A crank lowers and lifts an earthing bar inside a gas tank. This link joins the two and must insulate them, so that fault current stays out of the crank. Datum: midway between the bar's two posts; u sideways, v up, in mm.

- Posts: M6 screws at u 0, v ±10.
- Crank pin: 10 across, at v 266.5. As the crank turns, the pin wanders from u 0 to −10 and back; it stands at u 0 at both ends of the stroke. At each end the crank first overruns by up to 7° into its buffer, which takes the pin to u 4 for a moment.
- A steel track, 6 thick, takes the pin's lift. It is held by two M5 screws at u −19 and 9, v 281.5.
- Along the pin there are 10 for this part.
- Load: 300 N down as the contacts engage, 15 before the end of the 63 stroke; the pin is then at u −7.
- Dry SF6; 600 a year.

The link must be stiff, insulating and tappable. G10 glass laminate is all three, and at 600 a year milling it from 8 mm plate needs no mould.

The stem is 20 mm wide and stands straight under the pin's end positions. The 300 N comes a little before the end, with the pin 7 mm to the side; on a section of 8 × 20²/6 = 533 mm³ that bends the stem edgewise with only 4 MPa. Pushed from above, it could buckle. With the head taken as free, the laminate at 18 GPa and 251 mm of stem above the upper screw, it bears about 600 N. Plate of 6 mm would bear only about 250 N.

The head widens to 48 mm and is shifted 5 mm sideways, so that it is centred on the pin's path without the overrun. Its cross slot is 30 × 11.3 mm: with the overrun the pin needs 24 mm of the length, which leaves 5 mm spare at the end toward −u and 0.8 mm at the other. That holds only if the stem is set upright: the posts' screws have 0.3 mm of play all round and stand 20 mm apart, so at the pin, 256 mm above the upper one, the loose head swings by 0.3 + 0.6/20 × 256 = 8 mm either way. It must be set so that the pin, at rest at an end of its stroke, stands 5 mm off the slot's end toward +u, and only then may the screws be tightened. Its lower edge pushes the bar down. The upper edge clears the pin by 1 mm, so lifting goes through the steel track. Two M5 threads hold this, and two 6.6 mm holes take the posts' screws.

The part in CadQuery (millimetres):

```python
"""Bridge yoke."""

import math
import cadquery as cq

BAY_PITCH = 328
BAY_X = (-BAY_PITCH, 0, BAY_PITCH)
FEEDER_X = BAY_X[2]
CLEAR = {3: 3.4, 4: 4.5, 5: 5.5, 6: 6.6, 8: 9, 10: 11, 12: 13.5}  # clearance holes by thread
SHAFT_Z = 1085
EARTH_U = -102
THROW = 70
BRIDGE_Z = 850
BRIDGE_CRANK = 55
BRIDGE_BOLT_V = (-10, 10)
YOKE_T = 8
YOKE_PIN_D = 10
YOKE_HALF = 24


def polar(radius, angle, about=(0, 0)):
    return about[0] + radius * math.cos(math.radians(angle)), about[1] + radius * math.sin(math.radians(angle))


BRIDGE_PIN = polar(BRIDGE_CRANK, 180 - THROW / 2, (FEEDER_X + EARTH_U, SHAFT_Z))

EARTH_X = [x + EARTH_U for x in BAY_X]
TRACK_SCREWS = [(-14, 15), (14, 15)]
YOKE_HEAD = ((EARTH_X[2] - BRIDGE_CRANK - BRIDGE_PIN[0]) / 2, BRIDGE_PIN[1] - BRIDGE_Z)

(u, top), foot, pin = YOKE_HEAD, BRIDGE_BOLT_V[0] - 10, YOKE_PIN_D / 2
left, right = u - YOKE_HALF, u + YOKE_HALF

slot = (
    cq.Workplane("XZ")
    .center(u, top + 0.35)
    .rect(right - left - 18, 2 * pin + 1.3)
    .extrude(-YOKE_T)
    .edges("|Y")
    .fillet(pin)
)

yoke = (
    cq.Workplane("XZ")
    .moveTo(-10, foot + 10)
    .threePointArc((0, foot), (10, foot + 10))
    .lineTo(10, top - 32)
    .lineTo(right, top - 16)
    .lineTo(right, top + 25)
    .lineTo(left, top + 25)
    .lineTo(left, top - 16)
    .lineTo(-10, top - 32)
    .close()
    .extrude(-YOKE_T)
    .edges("|Y")
    .filter(lambda e: e.Center().z > top - 40)
    .fillet(6)
    .cut(slot)
    .pushPoints([(0, v) for v in BRIDGE_BOLT_V])
    .hole(CLEAR[6])
    .pushPoints([(u + a, top + b) for a, b in TRACK_SCREWS])
    .hole(5)  # M5
)

result = yoke
```
